This upright shaft passes a motor's torque to the large gear that steers a robot's wheel. Heights run from the lower bearing's top face.

- Bearings: 8 mm bore, 5 mm wide. The lower one lies below 0, the upper one above 30.8 mm. The shaft needs a little end float between them.
- Output: it must drive an 84-tooth gear (module 1.25, 20 degrees, profile shift -0.3) at 6:1. Centres are 61.25 mm apart and the teeth lie from 0.9 to 7.9 mm.
- Input: a gear with a hexagonal bore, 8.05 mm across flats, sits from 18.9 to 30.5 mm and slides on from above.
- Torque: 2.5 N m in use, 16.8 N m if the motor stalls. It reverses constantly.
- Greased, but open to carpet dust.
- Four are needed a year.

A ratio of 6:1 from 84 teeth means 14 teeth here. So few would be undercut, so I shift the profile by +0.3, which also cancels the mate's shift and keeps the centres at 61.25 mm. The root is then only about 15 mm across. A separate pinion on an 8 mm hexagon would have under 3 mm of metal beneath its teeth, so pinion and shaft are one piece.

It is turned from 42CrMo4, the hexagon milled and the teeth hobbed. Only the teeth are induction-hardened, since they alone wear. At stall the hexagon sees about 174 MPa in torsion, which this steel carries.

A 12 mm neck above the pinion forms the shoulder for the input gear. The upper shoulder stops at 30.6 mm, so the shaft floats by 0.2 mm and the bearings are never squeezed.

CAD program (build123d, mm):

```python
"""Steering shaft, upright along z, at its height above the floor: the lower bearing's top face, the brief's 0, lies at z = 125.1."""

import math
from build123d import *

F688 = dict(bore=8, outside=16, width=5, flange=18, rim=1.1)
BACKLASH = 0.1
BREAK = 0.4
MAIN_Z = 116
MAIN_T = 8
TOP_Z = 157
END_FLOAT = 0.2
FACE = 7  # width of the spur gears
STEER_LEVEL = 126
MOTOR_LEVEL = 144
MODULE = 1.25
SHIFT = 0.3
PINION_N = 14
STEER_HEX = 8
JOURNAL = F688["bore"]
CUT = Mode.SUBTRACT


def polar(radius, angle, centre=(0, 0)):
    return centre[0] + radius * math.cos(math.radians(angle)), centre[1] + radius * math.sin(math.radians(angle))


def heading(a, b):
    return math.degrees(math.atan2(b[1] - a[1], b[0] - a[0]))


LOW_SEAT, HIGH_SEAT = MAIN_Z + MAIN_T + F688["rim"], TOP_Z - F688["rim"]  # the lower bearing's top face and the upper bearing's underside
HIGH_SHOULDER = HIGH_SEAT - END_FLOAT


def section(profile):
    """Half of a turned piece's section, from points (r, z); a third number is a chamfer."""
    return Plane.XZ * Face(Wire.make_polygon([(*p, 0) for p in chamfered(profile)]))


def chamfered(profile):
    points = []
    for before, p, after in zip(profile[-1:] + profile[:-1], profile, profile[1:] + profile[:1]):
        points += [polar(p[2], heading(p, q), p) for q in (before, after)] if len(p) > 2 else [p]
    return points


def tip_radius(module, teeth, shift=0):
    return module * (teeth / 2 + 1 + shift)


def flank(module, teeth, shift, radius, backlash=BACKLASH):
    """Half the angle that a 20 degree involute tooth takes at that radius."""
    pressure, pitch = math.radians(20), module * teeth / 2
    roll = math.acos(min(pitch * math.cos(pressure) / radius, 1))
    half = (module * (math.pi / 2 + 2 * shift * math.tan(pressure)) - backlash) / (2 * pitch)
    return math.degrees(half + math.tan(pressure) - pressure - math.tan(roll) + roll)


def gaps(module, teeth, shift=0):
    """What a hob takes from a gear's blank; a tooth stands on +x."""
    tip, root = tip_radius(module, teeth, shift), module * (teeth / 2 - 1.25 + shift)
    start = max(module * teeth / 2 * math.cos(math.radians(20)), root + 0.3 * module)
    radii, edges, step = (start, (start + tip) / 2, tip + 0.05), [], 360 / teeth
    halves = [flank(module, teeth, shift, r) for r in radii]
    foot = min(halves[0] + math.degrees(0.25 * module / root), step * 0.46)
    for k in range(teeth):
        rise, fall = ([polar(r, k * step + way * h) for r, h in zip(radii, halves)] for way in (-1, 1))
        before, after, following = (polar(root, k * step + a) for a in (-foot, foot, step - foot))
        edges += [Edge.make_line(before, rise[0]), Edge.make_three_point_arc(*rise), Edge.make_line(rise[2], fall[2]),
                  Edge.make_three_point_arc(*fall[::-1]), Edge.make_line(fall[0], after), Edge.make_line(after, following)]
    return Face(Wire.make_circle(tip + 1), [Wire(edges)])


def hexagon(flats):
    return Face(Wire.make_polygon([(*polar(flats / math.sqrt(3), 60 * k), 0) for k in range(6)]))


STEER_TOP = STEER_LEVEL + FACE
SEAT_IN = F688["width"]
PINION_TIP, STEER_HEX_R = tip_radius(MODULE, PINION_N, SHIFT), STEER_HEX / math.sqrt(3) + 0.1
STEER_SHAFT_PROFILE = [(0, LOW_SEAT - SEAT_IN), (JOURNAL / 2, LOW_SEAT - SEAT_IN, BREAK), (JOURNAL / 2, LOW_SEAT), (5.5, LOW_SEAT), (5.5, STEER_LEVEL), (PINION_TIP, STEER_LEVEL), (PINION_TIP, STEER_TOP),
                       (6, STEER_TOP), (6, MOTOR_LEVEL), (STEER_HEX_R, MOTOR_LEVEL), (STEER_HEX_R, HIGH_SHOULDER), (JOURNAL / 2, HIGH_SHOULDER), (JOURNAL / 2, HIGH_SEAT + SEAT_IN, BREAK), (0, HIGH_SEAT + SEAT_IN)]

with BuildPart() as shaft:
    revolve(section(STEER_SHAFT_PROFILE), Axis.Z)
    extrude(Pos(0, 0, STEER_LEVEL) * gaps(MODULE, PINION_N, SHIFT), FACE, mode=CUT)
    extrude(Pos(0, 0, MOTOR_LEVEL) * Face(Wire.make_circle(8), [hexagon(STEER_HEX).outer_wire()]), HIGH_SHOULDER - MOTOR_LEVEL, mode=CUT)

result = shaft.part
```
